Top half of a toy quadcopter's hollow body and arms, 200,000 a year. It must be light and survive crashes. Millimetres; heights from the seam, y forward.

- Rotors at (±67, ±65), on arms 43° from x.
- At each rotor: bearing tube 5.7 across, 6.8 high; 7 mm motor 9.75 inboard, top at 7.5, its two leads looping to 10.1, to be kept down and cooled; 1.7 tapping screw 5.1 outboard.
- Guard tongues, 4.6 high, enter from outboard: a 6.2 wide fork round that screw's boss, gap 3.8, and two 2 wide at ±8.
- More screws 57 inboard of each rotor, where collars on the lower half (1.2 high, bore 3.7 at the seam, opening to 4.2) locate this half's bosses, and at (0, 43) from height 6.2.
- Forward-facing 3 mm lamps at x ±10.3, height 8.8; clip their four 0.7 wires.
- Keep down light strips (28.5 inboard, top at 0) and switch (y −37.8, top at 0.4).
- Over the central board, wiring reaches height 14.1.
- Stay below 12 over the motors.

The shell has to be light, tough and cheap in quantity, so it is injection moulded in ABS with 0.9 mm walls. Canopy, arms and pod tops are one piece, which saves joints.

Everything opens toward the seam, so the mould needs only one slide, for the two 3.1 mm lamp holes. Outer sides lean 2° or more for release.

Each pod is 23 mm across with its deck at 7 mm, enough to cover the 4.6 mm tongues. A dome 11.3 mm high covers the motor and leaves room beside the can for its leads. A rib in the dome stops 0.2 mm above the motor: it keeps the motor down without loading it. Similar ribs keep the light strips and switch in place.

Screw bosses are 3.6 mm across with 1.35 mm pilots, so the guard's fork passes round the pod boss. Two vents in each deck feed air past the motor. The roof rises to 17 mm, clear of the wiring.

The part in build123d (millimetres):

```python
"""Upper shell."""

import functools
import math
from build123d import *

ROTOR_X, ROTOR_Y, ARM_ANGLE = 67, 65, 43
QUADRANTS = [(1, 1), (-1, 1), (-1, -1), (1, -1)]  # front right, front left, rear left, rear right
WALL = 0.9
DRAFT, RIB_DRAFT = 3, 0.75
CORNER_RADIUS, ROOT_RADIUS, SEAT_RADIUS = WALL / 2, WALL / 3, 0.2  # inside corners: between walls, at the foot of a rib or boss, and close round a part that sits there
KEEPER_GAP = 0.2  # between a rib of the upper shell and the part that it keeps in its seat
ARM_WIDTH, ARM_TOP, ARM_BEVEL = 12.5, 6, 3
HULL_DEPTH = 4
WAIST_RADIUS, CROTCH_RADIUS, WAIST_RIB_X = 35.5, 6.5, 21
TAIL_HALF, TAIL_END, TAIL_RADIUS = 14.3, -46.3, 6.5
NOTCH_Y, NOTCH_RADIUS = -43, 13
CANOPY = [(12.6, -44.8, 5.5, 5), (13.2, -31, 1, 8), (20.8, -23, 5.5, 11), (20.8, 8.5, 1, 8), (23.4, 12.5, 3, 3),
          (22.8, 40, 3, 3), (21.7, 42, 2, 3), (21, 46.8, 2, 3), (17, 47, 1, 3), (14.8, 50.8, 3, 3), (7.5, 53, 8, 3)]
ROOF, ROOF_CROWN, ROOF_CREASE, ROOF_EDGE = 17, 200, 4, 1.2
NOSE_SEAM, NOSE_SLOPE, TAIL_SEAM, TAIL_SLOPE = 22, 0.2, -29, 0.3
CHEEK_X, CHEEK_SLOPE = 14, 0.65
GROOVE_WIDTH, GROOVE_DEPTH = 0.6, 0.35
GRILLE, GRILLE_DOT = [(-1.4, 46.5), (0, 44), (1.4, 46.5)], 1.4  # x and rear end of the three nose grooves; the dot that each ends in
BROW_X, BROW_END, TAIL_LINE = 6.9, 48.5, 3.2  # the short line beside each lamp; from the tail seam to the line behind it
EYE_X, EYE_Y, EYE_Z, EYE_WIDTH = 10.3, 45.9, 8.8, 4.8
EYE_CORNER = [(9, 47), (12.9, 43), (12.9, 47)]  # the shallow point in which each lamp's scoop runs out
POD_RADIUS, DECK = 11.5, 7
DOME_X, DOME_RADIUS, DOME_TOP = -9.9, 5.7, 11.3
VENT_ANGLE, VENT_AT, VENT_SIZE = 112, 8.1, (4, 3.2)
PILOT_D = 1.35
BOSS_D = 3.6
PILOT_DEPTH = 5
ARM_SCREW_X, NOSE_SCREW_Y, NOSE_SCREW_Z = -57, 43, 6.2
POD_SCREW_RADIUS = 5.1
MODULE, PINION_TEETH, GEAR_TEETH = 0.3, 9, 56
MOTOR_X = -MODULE * (PINION_TEETH + GEAR_TEETH) / 2
MOTOR_D = 7
MOTOR_LENGTH = 20
MOTOR_Z = -12.5
TUBE_D = 5.7
SPOKE_ANGLE = 46.5
SPOKES = [(-SPOKE_ANGLE, 5), (0, 8), (SPOKE_ANGLE, 5)]
PEEP_AT, PEEP_SIZE = 8.9, (2.3, 2.9)  # the deck's window over each of the guard's tongues
TONGUE_Y, TONGUE_WIDTH, TONGUE_TIP, TONGUE_TOP, TONGUE_PLAY = 8, 2, 1.5, 4.6, 0.1  # the two side tongues
FORK_GAP = BOSS_D + 0.2
FORK_PRONG = 1.2
FORK_CROTCH = 10
STRIP_POSTS = (-31.5, -24)
WIRE_D = 0.7
WIRE_PINCH = 0.04
LAMP_CLIP = (-1.4, 25, 12.8)  # where the canopy holds the lamps' four wires
LAMP_HOLE_D = 3.1
SWITCH_Y = -37.8
SWITCH_SIZE = (8.6, 3.7, 3.5)
ARMS = [Pos(sx * ROTOR_X, sy * ROTOR_Y) * Rot(0, 0, sy * (ARM_ANGLE if sx > 0 else 180 - ARM_ANGLE)) for sx, sy in QUADRANTS]


def tan(degrees):
    return math.tan(math.radians(degrees))


def polar(radius, degrees):
    return radius * math.cos(math.radians(degrees)), radius * math.sin(math.radians(degrees))


def on_arms(*places):
    """The given places of a pod's frame, on each of the four arms."""
    return [arm * place for arm in ARMS for place in places]


POD_SCREW = Pos(POD_SCREW_RADIUS, 0)  # comes up through the lower shell into the upper shell
PEEPS = [Rot(0, 0, angle) * Pos(PEEP_AT, 0) for angle, _ in SPOKES]
VENTS = [Rot(0, 0, side * VENT_ANGLE) * Pos(VENT_AT, 0) for side in (1, -1)]
ARM_SCREWS, NOSE_SCREW = on_arms(Pos(ARM_SCREW_X, 0)), Pos(0, NOSE_SCREW_Y, NOSE_SCREW_Z)
SHELL_SCREWS = [*ARM_SCREWS, NOSE_SCREW]


def outline(half, z, inset):
    """A symmetric plan at height z from its right half (x, y, radius), tail to nose; inset is one size, or one for each side."""
    corners = [Vector(x, y) for x, y, *_ in half] + [Vector(-x, y) for x, y, *_ in half[::-1]]
    radii = [row[2] for row in half + half[::-1]]
    insets = inset + inset[-2::-1] + inset[:1] if isinstance(inset, list) else [inset] * len(corners)
    ways = [(b - a).normalized() for a, b in zip(corners, corners[1:] + corners[:1])]
    arcs = []
    for k, corner in enumerate(corners):
        before, after = ways[k - 1], ways[k]
        turn = math.atan2(before.cross(after).Z, before.dot(after))
        point = corner + (after * insets[k - 1] - before * insets[k]) / math.sin(turn) + Vector(0, 0, z)
        radius = max(radii[k] - math.copysign((insets[k - 1] + insets[k]) / 2, turn), 0.4)
        run, bulge = radius * abs(math.tan(turn / 2)), radius * (1 / math.cos(turn / 2) - 1)
        arcs.append((point - before * run, point + (after - before).normalized() * bulge, point + after * run))
    edges = []
    for arc, following in zip(arcs, arcs[1:] + arcs[:1]):
        edges += [Edge.make_three_point_arc(*arc), Edge.make_line(arc[2], following[0])]
    return Face(Wire(edges))


def post(diameter, z0, z1, draft=RIB_DRAFT):
    """A round boss or core of that diameter at z0, which narrows toward z1."""
    way = Plane((0, 0, z0), z_dir=(0, 0, z1 - z0))
    return Solid.make_cone(diameter / 2, diameter / 2 - abs(z1 - z0) * tan(draft), abs(z1 - z0), way)


def rib(length, width, z0, z1, draft=RIB_DRAFT):
    """A rib or core of that size at z0, which narrows toward z1."""
    less = 2 * abs(z1 - z0) * tan(draft)
    ends = [Wire.make_rect(length, width, Plane.XY.offset(z0)), Wire.make_rect(length - less, width - less, Plane.XY.offset(z1))]
    return Solid.make_loft(ends, ruled=True)


def pilot(z0, z1):
    """The cored hole for a tapping screw, PILOT_D across at half its depth."""
    return post(PILOT_D + abs(z1 - z0) * tan(RIB_DRAFT), z0, z1)


def wire_slot(width, z, way=1):
    """The slot through a rib that lies along y, of that width at the height z of its wires. way: 1 opens upward, -1 downward."""
    core = rib(1.5, width - 1.4 * tan(DRAFT), z - 0.7 * way, z + 2.5 * way, -DRAFT)
    return core.fillet(SEAT_RADIUS, ShapeList(level_edges(core, z - 0.7 * way)).sort_by(Axis.Y)[::3])


def level_edges(part, z):
    return [e for e in part.edges() if all(abs((e @ t).Z - z) < 1e-4 for t in (0, 0.5, 1))]


def corners(shape, hollow=True):
    """The edges at which two faces meet at an angle: the hollow ones, or else the ridges."""
    sides, found = {}, []
    for face in shape.faces():
        for edge in face.edges():
            sides.setdefault(edge, []).append(face)
    for edge, faces in sides.items():
        first, last = (face.normal_at(edge @ 0.5) for face in (faces[0], faces[-1]))
        if first.get_angle(last) > 15 and (first.cross(last).dot(edge % 0.5) < 0) == hollow:
            found.append(edge)
    return found


def room_corners(room):
    """The edges of the room inside a shell, which become the shell's inside corners."""
    return [edge for edge in corners(room, hollow=False) if abs((edge @ 0.5).Z) > 0.01]


def frame_plan():
    """Right half of the X: tail, rear arm, waist and front arm."""
    along, across = Vector(*polar(1, ARM_ANGLE)), Vector(*polar(ARM_WIDTH / 2, ARM_ANGLE + 90))
    inner, outer = Vector(ROTOR_X, ROTOR_Y) + across, Vector(ROTOR_X, ROTOR_Y) - across
    crotch = inner - along * ((inner.X - TAIL_HALF) / along.X)
    waist = outer - along * (outer.Y / along.Y)
    end = ARM_WIDTH / 2 - 0.5
    return [(TAIL_HALF, TAIL_END, TAIL_RADIUS), (crotch.X, -crotch.Y, CROTCH_RADIUS), (inner.X, -inner.Y, end), (outer.X, -outer.Y, end),
            (waist.X, 0, WAIST_RADIUS), (outer.X, outer.Y, end), (inner.X, inner.Y, end), (crotch.X, crotch.Y, CROTCH_RADIUS)]


def frame(under, height, bevel, way):
    """Arms, waist and tail of one shell: a drafted side, a bevel and a flat. way: 1 up, -1 down."""
    top, knee = height - under, height - bevel - under * tan(22.5)
    side = under + knee * tan(DRAFT)
    with BuildPart() as part:
        loft([outline(frame_plan(), way * z, inset) for z, inset in ((0, under), (knee, side), (top, side + top - knee))], ruled=True)
        fillet(level_edges(part, way * knee) + level_edges(part, way * top), 0.6 * bevel + 0.7 - under)
    return part.part


def roof(under):
    """All that lies beneath the crowned roof, which falls from its two seams toward nose and tail."""
    reach, sections = 30, []
    for y, drop in ((TAIL_SEAM - reach, reach * TAIL_SLOPE), (TAIL_SEAM, 0), (NOSE_SEAM, 0), (NOSE_SEAM + 2 * reach, 2 * reach * NOSE_SLOPE)):
        crown = ROOF - 1.05 * under - drop
        eaves = crown - reach ** 2 / (2 * ROOF_CROWN)
        with BuildSketch(Plane.XZ.offset(-y)) as section:
            with BuildLine():
                ThreePointArc((-reach, eaves), (0, crown), (reach, eaves))
                Polyline((reach, eaves), (reach, crown - reach), (-reach, crown - reach), (-reach, eaves))
            make_face()
        sections.append(section.sketch.face())
    with BuildPart() as part:
        loft(sections, ruled=True)
    return part.part


def canopy(under):
    with BuildPart() as part:
        loft([outline(CANOPY, z, [1.02 * under + z * tan(row[3]) for row in CANOPY]) for z in (0, ROOF + 1)], ruled=True)
        add(roof(under), mode=Mode.INTERSECT)
        for side in (1, -1):
            normal = Vector(side * CHEEK_SLOPE, NOSE_SLOPE, 1).normalized()
            crease = Vector(side * CHEEK_X, NOSE_SEAM, ROOF - CHEEK_X ** 2 / (2 * ROOF_CROWN))
            split(bisect_by=Plane(crease - normal * under, z_dir=normal), keep=Keep.BOTTOM)
        tops = [e for f in part.faces() if f.normal_at().Z > 0.5 for e in f.edges()]
        fillet([e for e in part.edges() if tops.count(e) == 2], ROOF_CREASE - under)
        tops = [e for f in part.faces() if f.normal_at().Z > 0.5 for e in f.edges()]
        fillet([e for e in tops if tops.count(e) == 1], CORNER_RADIUS if under else ROOF_EDGE)
    return part.part


def knoll(radius, height, edge, under):
    """A drafted round with a rounded top edge: a pod, or the dome over a motor."""
    with BuildPart() as part:
        add(post(2 * (radius - under), 0, height - under, 2))
        fillet(level_edges(part, height - under), max(edge - under, CORNER_RADIUS))
    return part.part


def tail_notch(under, way):
    depth = way * (ROOF + 2)
    grown = NOTCH_RADIUS + under
    return Pos(0, NOTCH_Y - NOTCH_RADIUS) * Solid.make_cone(grown, grown + abs(depth) * tan(DRAFT), abs(depth), Plane((0, 0, 0), z_dir=(0, 0, way)))


def eye_scoop(under):
    """The trough that a nose lamp lies in, open to the top and the front. It is round at the back outside, and flat inside for the lamp's flange."""
    half, lean = EYE_WIDTH / 2 + under, 7 * tan(DRAFT)
    back = Plane.XZ.offset(-(EYE_Y - 2 * under if under else EYE_Y + half))
    with BuildPart() as part:
        with BuildSketch(back) as side:
            with BuildLine():
                RadiusArc((0, EYE_Z - half), (half, EYE_Z), -half)
                Polyline((half, EYE_Z), (half + lean, EYE_Z + 7), (0, EYE_Z + 7), (0, EYE_Z - half))
            make_face()
        extrude(side.sketch, amount=-12)
        mirror(about=Plane.YZ)
        if under:
            split(bisect_by=Plane((0, EYE_Y - under, EYE_Z), z_dir=(0, 1, tan(RIB_DRAFT))))
        else:
            revolve(side.sketch, Axis(back.origin, (0, 0, 1)), -180)
    return part.part


@functools.cache
def upper_skin(under):
    with BuildPart() as part:
        add(frame(under, ARM_TOP, ARM_BEVEL, 1))
        add(canopy(under))
        with Locations(*ARMS):
            add(knoll(POD_RADIUS, DECK, 1.2, under))
        with Locations(*on_arms(Pos(DOME_X, 0))):
            add(knoll(DOME_RADIUS, DOME_TOP, 2.4, under))
        add(tail_notch(under, 1), mode=Mode.SUBTRACT)
        with Locations((EYE_X, 0), (-EYE_X, 0)):
            add(eye_scoop(under), mode=Mode.SUBTRACT)
    return part.part


def roof_lines(spread, under):
    """The cross seams and the lines about the lamps, widened by spread and cut down to that depth."""
    nose, width = CANOPY[-1][1] + 2, GROOVE_WIDTH + 2 * spread
    with BuildPart() as part:
        with BuildSketch():
            with Locations((0, NOSE_SEAM - 1), (0, TAIL_SEAM + 1)):
                Rectangle(2 * CHEEK_X + 3, width)
            with Locations((0, TAIL_SEAM + 1 - TAIL_LINE)):
                Rectangle(2 * CHEEK_X, width)
            for x, start in (*GRILLE, (BROW_X, BROW_END), (-BROW_X, BROW_END)):
                with Locations((x, start - spread)):
                    SlotOverall(nose - start, width, rotation=90, align=(Align.MIN, Align.CENTER))
            with Locations(*GRILLE):
                Circle(GRILLE_DOT / 2 + spread)
            corner = Polygon(*EYE_CORNER, align=None, mode=Mode.PRIVATE)
            corner = offset(corner, spread + GROOVE_WIDTH / 2, mode=Mode.PRIVATE)
            add([corner, corner.mirror(Plane.YZ)])
        extrude(amount=2 * ROOF)
        add(roof(under), mode=Mode.SUBTRACT)
        if not spread:  # the cross seams have round bottoms
            fillet([e for e in part.edges() if e.length > 2 * CHEEK_X - 1 and (e @ 0.5).Z < ROOF], SEAT_RADIUS)
    return part.part


def tongue_slots():
    """The three parallel ways into a pod for the guard's tongues."""
    outside, ways = POD_RADIUS + 1, [(0, FORK_GAP + 2 * FORK_PRONG, FORK_CROTCH - 1), *((side * TONGUE_Y, TONGUE_WIDTH, TONGUE_TIP) for side in (1, -1))]
    return [Pos((inside + outside) / 2, y) * rib(outside - inside, width + 2.5 * TONGUE_PLAY, 0, TONGUE_TOP + TONGUE_PLAY) for y, width, inside in ways]


def turned(*profile):
    with BuildPart() as part:
        with BuildSketch(Plane.XZ):
            Polygon(*profile, align=None)
        revolve(axis=Axis.Z)
    return part.part


with BuildPart() as inside:  # bosses and ribs
    with Locations(*on_arms(POD_SCREW), NOSE_SCREW):
        add(post(BOSS_D, 0, ROOF, -RIB_DRAFT))
    with Locations(*ARM_SCREWS):  # with a lead-in for their collars
        add(turned((0, 0), (BOSS_D / 2 - 0.3, 0), (BOSS_D / 2, 0.5), (BOSS_D / 2 + ROOF * tan(RIB_DRAFT), ROOF), (0, ROOF)))
    with Locations(*on_arms(POD_SCREW)):  # holds the guard's fork down
        add(rib(0.9, FORK_GAP + 2 * FORK_PRONG, TONGUE_TOP + TONGUE_PLAY, DECK, -RIB_DRAFT))
    with Locations(*on_arms(*[Pos(TONGUE_TIP + 1.2, side * (TONGUE_Y + 0.4)) for side in (1, -1)])):  # guides the end of each side tongue
        add(rib(0.9, TONGUE_WIDTH + 3.2, 0, DECK, -RIB_DRAFT))
    with Locations(Pos(*LAMP_CLIP[:2]) * Rot(0, 0, 90)):
        add(rib(0.9, 4 * WIRE_D + 2.2, LAMP_CLIP[2] - 1.2, ROOF, -RIB_DRAFT))
    with Locations(*on_arms(*[Pos(x, 0) for x in STRIP_POSTS])):
        add(rib(0.9, 2.4, KEEPER_GAP, ARM_TOP, -RIB_DRAFT))
    with GridLocations(2 * WAIST_RIB_X, 1, 2, 1):
        add(rib(3.4, 0.9, 0, ARM_TOP, -RIB_DRAFT))
    with Locations(*[(side * (SWITCH_SIZE[0] / 2 - 0.6), SWITCH_Y) for side in (1, -1)]):
        add(rib(0.9, SWITCH_SIZE[1] - 0.6, SWITCH_SIZE[2] + WALL - HULL_DEPTH + KEEPER_GAP, ROOF, -RIB_DRAFT))
    with Locations(*on_arms(Pos(MOTOR_X + MOTOR_D / 2 + 0.3, 0))):  # keeps the motor down in its barrel
        add(rib(4, 0.9, MOTOR_Z + MOTOR_LENGTH + KEEPER_GAP, DOME_TOP, -RIB_DRAFT))
with BuildPart() as room:
    add(upper_skin(WALL))
    fillet(room_corners(room.part), ROOT_RADIUS)
    add(inside.part, mode=Mode.SUBTRACT)
    fillet(room_corners(room.part), ROOT_RADIUS)
    add(roof_lines(WALL, WALL + GROOVE_DEPTH), mode=Mode.SUBTRACT)
with BuildPart() as part:
    add(upper_skin(0))
    fillet(corners(part.part), CORNER_RADIUS)
    add(room.part, mode=Mode.SUBTRACT)
    add(roof_lines(0, GROOVE_DEPTH), mode=Mode.SUBTRACT)
    add(Pos(*LAMP_CLIP[:2]) * Rot(0, 0, 90) * wire_slot(4 * WIRE_D - WIRE_PINCH, LAMP_CLIP[2], -1), mode=Mode.SUBTRACT)
    with BuildSketch(Plane.XY.offset(DECK - 2 * WALL)):  # each deck: room for the bearing tube, windows over the tongues, vents
        with Locations(*ARMS):
            Circle(TUBE_D / 2 + 0.2)
        with Locations(*on_arms(*PEEPS)):
            RectangleRounded(*PEEP_SIZE, 0.7)
        with Locations(*on_arms(*VENTS)):
            RectangleRounded(*VENT_SIZE, 1)
    extrude(amount=3 * WALL, mode=Mode.SUBTRACT)
    with Locations(*ARMS):
        add(tongue_slots(), mode=Mode.SUBTRACT)
    with Locations(*SHELL_SCREWS):
        add(pilot(0, PILOT_DEPTH), mode=Mode.SUBTRACT)
    with Locations(*on_arms(POD_SCREW)):
        add(pilot(0, DECK - WALL), mode=Mode.SUBTRACT)
    with Locations(*[(side * EYE_X, EYE_Y, EYE_Z) for side in (1, -1)]):
        Cylinder(LAMP_HOLE_D / 2, 4 * WALL, rotation=(90, 0, 0), mode=Mode.SUBTRACT)

result = part.part
```
